- Keeps the turning plug of a small air stopcock from being pulled out of its body.
- Datum: the body's lower face, z = 0, on the plug's axis; the plug sticks out downward.
- Body: 10.1 mm across at that face, with a 6.1 mm hole.
- Plug: its 5.6 mm stem ends in a step at z = -0.3. A 4.8 mm neck follows down to z = -1.95, then a split head 5.6 mm wide that slopes to 4.6 mm. Its two halves can spring together.
- The part turns with the plug against the body, by 90 degrees, and carries only a light pull on the handle.
- It goes on last, by a straight push from below, and should not stand out beyond the body's side.
- 150,000 a year, in rooms of 10 to 35 C.

A plain ring does this. The neck is 1.65 mm long, so a thickness of 1.5 mm leaves 0.15 mm of play. The bore is 4.9 mm: free on the 4.8 mm neck, but 0.35 mm a side smaller than the head, which springs shut as the ring passes and opens behind it. The push is estimated at 30 N.

The leading edge of the bore has a 0.25 mm chamfer; the other edge stays sharp to sit square on the catches, so the ring must go on chamfer first. At 9.4 mm outside it overlaps the body's hole by 1.65 mm all round and stays inside the body's outline.

Acetal needs no grease for a quarter turn under a light pull. The ring is injection moulded and parted at its upper face, with a slight taper on the rim.

The part in build123d (millimetres):

```python
"""Stopcock keeper. Here z = 0 is its upper, chamfered face, which lies 0.3 below the body's lower face, against the plug's step."""

from build123d import *

KEEPER_D, KEEPER_T, KEEPER_BORE = 9.4, 1.5, 4.9


def turned(profile, axis=Axis.Z):
    """A solid of revolution about Z or Y from (radius, place along the axis) corners."""
    with BuildPart(mode=Mode.PRIVATE) as part:
        with BuildSketch(Plane.XZ if axis == Axis.Z else Plane.XY):
            with BuildLine():
                Polyline(*profile, close=True)
            make_face()
        revolve(axis=axis)
    return part.part


# It is pushed over the plug's split end with 30 N, lies behind two catches of 0.35, and keeps the plug in the body
bore, rim = KEEPER_BORE / 2, KEEPER_D / 2
with BuildPart() as part:
    add(turned([(bore + 0.25, 0), (rim, 0), (rim - 0.05, -KEEPER_T), (bore, -KEEPER_T), (bore, -0.25)]))

result = part.part
```
